A spring cylinder helps to hold up a robot's arm. Its springs push on a piston, and this rod carries their pull, up to 31.5 kN, out to an eye. The rod slides up to 263 mm through a PTFE-lined 60 mm bush and a rubber wiper at every deep pick. From its seat in the piston to the face of the eye it is 696 mm long. The piston's socket for it is 60.1 mm across and 15 deep; the eye's neck is 60 across. A sleeve that guides the inner spring is held by a 20 mm cross pin, 105 mm from the piston end. Both end joints must come apart for service, and the rod must be kept from turning while they are tightened. Dust and water reach it outside the bush. 400 a year.

Bush and wiper last only on a hard, smooth, rustproof surface. Bought shafting, 60 mm, hardened, ground and chromed, has it already, so I saw it to length and leave the running surface alone.

The skin is hard but the core can be cut. Each end is faced and tapped 40 deep: M20 for the piston's screw and M24 for a stud into the eye. The smaller thread sees 31,500 / 245 = 129 MPa. The ends taper to 55 mm over 7 mm, about 20°, so that they enter bush and wiper without cutting them. The tapers are ground and the cross hole is drilled with carbide, as both go into the hard skin. The taper at the eye loses its chrome where water reaches it and would rust, so it is painted once the eye is on, and again whenever the eye has been off. This is done with the cylinder's end cover pushed back along the rod, as in the closed cylinder the taper lies about 20 mm inside the cover's mouth. The paint stops at the chrome, because the wiper comes within about 2 mm of the taper.

The 20 mm cross hole takes the sleeve's pin. Before that, a bar through it holds the rod while the eye is tightened, so no flats are needed on the chrome. It leaves about 1,650 mm² of section, or 19 MPa.

The piston's screw goes in after the pin, and is tightened against the eye. It holds back about 12 kN of spring even at rest, and so does the ring that keeps the cylinder's end cover in. The springs must therefore be held in a press before the cylinder is opened, and until the screw is out and they are let down.

The model, in FreeCAD:

```python
"""Piston rod. Its z is measured from the pivot at the cylinder's other end: the rod's piston end is at 190, its eye end at 885.8."""

import math
import FreeCAD as App
import Part
from FreeCAD import Vector


SHOULDER = (300, 814.5)
LOWER_ARM = 1280
BALANCER_PIN = (40, 295)  # from the shoulder
ELBOW = (SHOULDER[0], SHOULDER[1] + LOWER_ARM)
ANCHOR = (SHOULDER[0] + BALANCER_PIN[0], SHOULDER[1] + BALANCER_PIN[1])
PITCH = {3: 0.5, 4: 0.7, 5: 0.8, 6: 1, 8: 1.25, 10: 1.5, 12: 1.75, 16: 2, 20: 2.5, 24: 3}
BALANCER = math.dist(ELBOW, ANCHOR)
PISTON_ROD = 60
EYE_NECK = 100
GUIDE_PIN, GUIDE_PIN_Z = (20, 90), 295  # through sleeve and rod
ROD_Z, ROD_LEAD = (190, BALANCER - EYE_NECK), (55, 7)  # a 20 degree lead-in at each end for bush and wiper: small diameter, length; the one at the eye is painted, up to the chrome


def tapped_hole(d, depth, z, way):
    """A blind hole on the axis, from z up (way 1) or down (way -1); threads are plain, at their major diameter."""
    mouth, inward = Vector(0, 0, z), Vector(0, 0, way)
    drill, run_on = d - PITCH[d], 3 * PITCH[d]
    thread = Part.makeCylinder(d / 2, depth + 2, mouth - inward * 2, inward)
    core = Part.makeCylinder(drill / 2, run_on, mouth + inward * depth, inward)
    tip = Part.makeCone(drill / 2, 0, drill / 2 * math.tan(math.radians(20)), mouth + inward * (depth + run_on), inward)
    return thread.multiFuse([core, tip])


small, lead = ROD_LEAD
nose = Part.makeCone(small / 2, PISTON_ROD / 2, lead, Vector(0, 0, ROD_Z[0]))
shaft = Part.makeCylinder(PISTON_ROD / 2, ROD_Z[1] - ROD_Z[0] - 2 * lead, Vector(0, 0, ROD_Z[0] + lead))
tail = Part.makeCone(PISTON_ROD / 2, small / 2, lead, Vector(0, 0, ROD_Z[1] - lead))
rod = shaft.multiFuse([nose, tail])

rod = rod.cut(tapped_hole(20, 40, ROD_Z[0], 1))
rod = rod.cut(tapped_hole(24, 40, ROD_Z[1], -1))

# a bar through it holds the rod while the eye is tightened
rod = rod.cut(Part.makeCylinder(GUIDE_PIN[0] / 2, PISTON_ROD + 4, Vector(-PISTON_ROD / 2 - 2, 0, GUIDE_PIN_Z), Vector(1, 0, 0)))

result = rod.removeSplitter()
Part.show(result)
```
